A holding brake grips this rotating carrier between two plates with 1,410 N. Friction linings, 4 mm thick and of 80 mm bore, are bonded to both its sides. It must pass up to 61 N m to a steel hub with 12 straight splines, 8 mm wide, 63 mm in diameter at the root and 70 mm at the tip, and slide along them by a few tenths of a millimetre each time the brake opens, even after months at rest in damp air. Three fixed posts stand round it with their inner sides 56.5 mm from the axis. 5,000 are needed a year.

The splined fit must never rust fast, or the brake will drag after a long stop. I therefore use stainless steel 430, which blanks cleanly.

A 2 mm sheet is enough. The worst torque puts 61 N m / 33 mm / 12 = about 154 N on each spline, over roughly 4.3 mm² of flank, or 36 MPa if all share it. That leaves a good margin for the few that really touch first.

The hole follows the hub's splines with 0.1 mm of play on each flank, so the disc can slide and settle square between the plates. The outside is 112 mm, which brings the linings as far out as the posts allow and leaves 0.5 mm to them. The posts thus also keep the disc near centre while the brake is off its hub.

Splines and rim are cut in one stroke, which keeps them concentric, and tumbling takes the burr off.

CAD program (CadQuery, mm):

```python
"""Brake disc."""

import math
import cadquery as cq

DISC_D = 112
DISC_T = 2
SPLINES, SPLINE_ROOT, SPLINE_TIP, SPLINE_W, SPLINE_PLAY = 12, 31.5, 35, 8, 0.1


def turned(points, angle):
    """Corner points (x, y), turned about the origin."""
    c, s = math.cos(math.radians(angle)), math.sin(math.radians(angle))
    return [(x * c - y * s, x * s + y * c) for x, y in points]


def all_round(points, count):
    return [p for k in range(count) for p in turned(points, 360 * k / count)]


def from_axis(edge):
    center = edge.Center()
    return math.hypot(center.x, center.y)


def spline_cutter(thickness, play=0.0):
    half, root, tip = SPLINE_W / 2 + play, SPLINE_ROOT + 2 * play, SPLINE_TIP + 2 * play
    root_x = math.sqrt(root**2 - half**2)
    middle = (root + tip) / 2
    points = all_round([(root_x, -half), (tip, -half), (tip, half), (root_x, half)], SPLINES)
    return (
        cq.Workplane("XY")
        .polyline(points)
        .close()
        .extrude(thickness)
        .edges("|Z")
        .filter(lambda e: from_axis(e) > middle)
        .fillet(0.8 + play)
        .edges("|Z")
        .filter(lambda e: from_axis(e) < middle)
        .fillet(0.8)
    )


result = (
    cq.Workplane("XY")
    .circle(DISC_D / 2)
    .extrude(DISC_T)
    .cut(spline_cutter(DISC_T, SPLINE_PLAY))
)
```
